In a lathe-type chuck, a key-driven pinion would slide out of its radial bore if nothing held it. This small part holds it in and still lets it turn.

Measure from the chuck's back face, inward. A hole 4.2 across and 30 deep is drilled square to that face, its first 8 mm tapped M5. It cuts into the side of the pinion's 20 mm bore: the pinion's axis lies at 21, and the hole's centre passes 9.6 beside it. The pinion's head is 19.95 across, with a groove 4.15 wide and 15 across at its floor. A plate is later bolted over the back face, so nothing may stand proud.

Gear thrust pushes the pinion outward with up to 1.3 kN when the key is abused. It must come out for service. There are two in each chuck: 2,000 a year.

The simplest answer is a headless screw with a long plain nose, turned from C45 and blackened. Six millimetres of M5 hold it in the tapped mouth, and a slot 1 wide and 1.5 deep takes a screwdriver for service.

The nose is 3.9 across. It slides into the 4.2 hole, has 0.25 of room in the groove's width, and passes 0.15 clear of the groove's floor, so the pinion turns freely. It overlaps the pinion's head by 2.3 mm.

With 1.3 kN on a single section the shear is 1,300 / 11.9 = 109 MPa, which C45 carries without hardening.

The length is 28. Set 1 mm below the back face, the pin ends at 29, and it leaves the pinion's bore at 27.4, so the body supports it at both ends of the crossing.

CAD program (CadQuery, mm):

```python
"""Retaining pin. Z runs inward from its slotted end, which sits 1 mm below the chuck's back face."""

import cadquery as cq

EDGE = 0.5
PIN_D = 4
PIN_THREAD = 6
PIN_L = 28
PIN_SLOT = (1, 1.5)

THREAD_R = 5 / 2
SHANK_R = (PIN_D - 0.1) / 2

RETAINING_PIN = [
    (0, 0),
    (THREAD_R - EDGE, 0),
    (THREAD_R, EDGE),
    (THREAD_R, PIN_THREAD - EDGE),
    (SHANK_R, PIN_THREAD),
    (SHANK_R, PIN_L - EDGE),
    (SHANK_R - EDGE, PIN_L),
    (0, PIN_L),
]

slot = cq.Workplane("XY").box(6, *PIN_SLOT, centered=(True, True, False))

result = (
    cq.Workplane("XZ")
    .polyline(RETAINING_PIN)
    .close()
    .revolve(360, (0, 0, 0), (0, 1, 0))
    .cut(slot)
)
```
